We need the short shaft that turns the roller brush of a solar panel cleaning robot. A chain wheel drives it at one end, and the brush hangs on the other. The brush must come off sideways, and may sit slightly out of line.

Distances run from the brush's cross screw, toward the chain:

- Brush: a fork with a 10 mm slot, from −12 to +10 mm, and an 8 mm shoulder screw across it at 0.
- Two 6002 bearings (bore 15 mm) side by side, from 19 to 37 mm. They must be held both ways.
- Chain wheel: bore 15 mm, keyway 5 mm, from 45 to 58 mm, chain at 55.5 mm. An M4 set screw in its hub presses on the key and keeps the wheel in place.
- A fixed plate at 64 mm.

Stall torque is 2.5 N m, with a chain pull of 109 N, at up to 300 rpm in dust and spray. 400 a year.

The bearings and the chain wheel both have a 15 mm bore, so the shaft is one diameter, turned from 303 stainless bar. It is 71 mm long and ends 4 mm short of the plate.

For the brush, the end is milled to a tongue 9.8 mm thick and 22 mm long. It drives the 10 mm fork by its flats, and the small play lets the brush align itself. An 8.2 mm cross hole takes the shoulder screw. With that out, the fork slides off sideways.

From the bearings on, the shaft is ground to 15.01 mm for a press fit. Before them it is 14.96 mm, as nothing is pressed on there. Circlip grooves at both sides of the pair hold them.

The chain pulls 18.5 mm beyond the outer groove. 109 × 18.5 = 2.0 N m, which gives 7 MPa of bending in its 14.3 mm core. A 5 mm key, 12 mm long, carries the torque: 333 N at the surface, about 24 MPa on its flank.

The model, in FreeCAD:

```python
"""Brush drive stub: z = 0 is the tongue's end, 11 mm before the cross screw, and z runs toward the chain."""

import FreeCAD as App
import Part
from FreeCAD import Vector

RIGHT, REAR, UP = Vector(1, 0, 0), Vector(0, 1, 0), Vector(0, 0, 1)
SIDES = (-1, 1)
LEAD = 0.5  # lead-in chamfer
SLIP = 0.04  # a spigot is this much under its bore
TIGHT = 0.01  # a bearing's shaft (m5) is this much over its size, and its bore (M7) this much under
PLATE_X = 881  # outer face of the fixed plate, from the robot's middle
PLATE_T = 8
CASE_GAP = 20
END_X = PLATE_X - PLATE_T
STUB_D = 15
BEARING_W = 9
SHAFT_GROOVE = {15: 14.3, 12: 11.5}
SHAFT_GROOVE_W = 1.1
KEYS = {15: (5, 12, 3, 2.3), 12: (4, 10, 2.5, 1.8)}  # width, length, depth in shaft and in hub
KEY_TIGHT = 0.02  # a keyway P9
LIP = 2
HOUSING_L = 19
HOUSING_SEAT = (HOUSING_L - LIP - 2 * BEARING_W, HOUSING_L - LIP)
TONGUE_T = 9.8
TONGUE_L = 22
TONGUE_X = 809
TONGUE_HOLE = 8.2
CARRIAGE_T = PLATE_T + CASE_GAP
CARRIAGE_X = END_X - CARRIAGE_T
TOOTH_W = 5.3
SPROCKET_L = 13
CHAIN_OFF = 19.5  # from CARRIAGE_X, 36 mm past the cross screw, to the middle of the chain
MOTOR_SHAFT_L = 24


def outline(points):
    """A closed face through points on the XZ plane: half the section of a round piece."""
    corners = [Vector(x, 0, z) for x, z in points]
    return Part.Face(Part.makePolygon(corners + corners[:1]))


def block(xs, ys, zs):
    """A box between two values on each axis."""
    return Part.makeBox(abs(xs[1] - xs[0]), abs(ys[1] - ys[0]), abs(zs[1] - zs[0]), Vector(min(xs), min(ys), min(zs)))


BRUSH_STUB_X = TONGUE_X - TONGUE_L / 2
KEY_OFF = CHAIN_OFF + (TOOTH_W - SPROCKET_L) / 2  # from CARRIAGE_X to the middle of the key
BRUSH_STUB_SEAT = CARRIAGE_X - HOUSING_SEAT[1] - BRUSH_STUB_X

BRUSH_STUB = {
    "first": BRUSH_STUB_SEAT,
    "grooves": (BRUSH_STUB_SEAT - SHAFT_GROOVE_W, BRUSH_STUB_SEAT + 2 * BEARING_W),
    "length": CARRIAGE_X - BRUSH_STUB_X + MOTOR_SHAFT_L,
    "key": CARRIAGE_X - BRUSH_STUB_X + KEY_OFF,
}


def groove(d, z):
    """The ring that a circlip's groove takes from a shaft."""
    ring = Part.makeCylinder(d, SHAFT_GROOVE_W, Vector(0, 0, z))
    return ring.cut(Part.makeCylinder(SHAFT_GROOVE[d] / 2, SHAFT_GROOVE_W, Vector(0, 0, z)))


def keyway(d, z, tight=KEY_TIGHT):
    """The floor of a keyway that faces the front."""
    wide, long, deep, _ = KEYS[d]
    y = -(d / 2 - deep)
    r = (wide - tight) / 2
    low, high = z - long / 2 + r, z + long / 2 - r
    a, b = Vector(-r, y, low), Vector(r, y, low)
    c, e = Vector(r, y, high), Vector(-r, y, high)
    return Part.Face(Part.Wire([
        Part.Arc(a, Vector(0, y, low - r), b).toShape(),
        Part.LineSegment(b, c).toShape(),
        Part.Arc(c, Vector(0, y, high + r), e).toShape(),
        Part.LineSegment(e, a).toShape(),
    ]))


def stub(length, first, grooves, key):
    """A slip fit up to first, and a ground seat from there on."""
    slip, r = (STUB_D - SLIP) / 2, (STUB_D + TIGHT) / 2
    part = outline([(0, 0), (slip - LEAD, 0), (slip, LEAD), (slip, first - LEAD), (r, first), (r, length - LEAD), (r - LEAD, length), (0, length)]).revolve(Vector(0, 0, 0), UP, 360)
    for z in grooves:
        part = part.cut(groove(STUB_D, z))
    part = part.cut(keyway(STUB_D, key).extrude(REAR * -r))
    for s in SIDES:
        part = part.cut(block((s * TONGUE_T / 2, s * STUB_D), (-r, r), (0, TONGUE_L)))
    return part.cut(Part.makeCylinder(TONGUE_HOLE / 2, STUB_D, Vector(r, 0, TONGUE_L / 2), RIGHT * -1))


result = stub(**BRUSH_STUB)
Part.show(result)
```
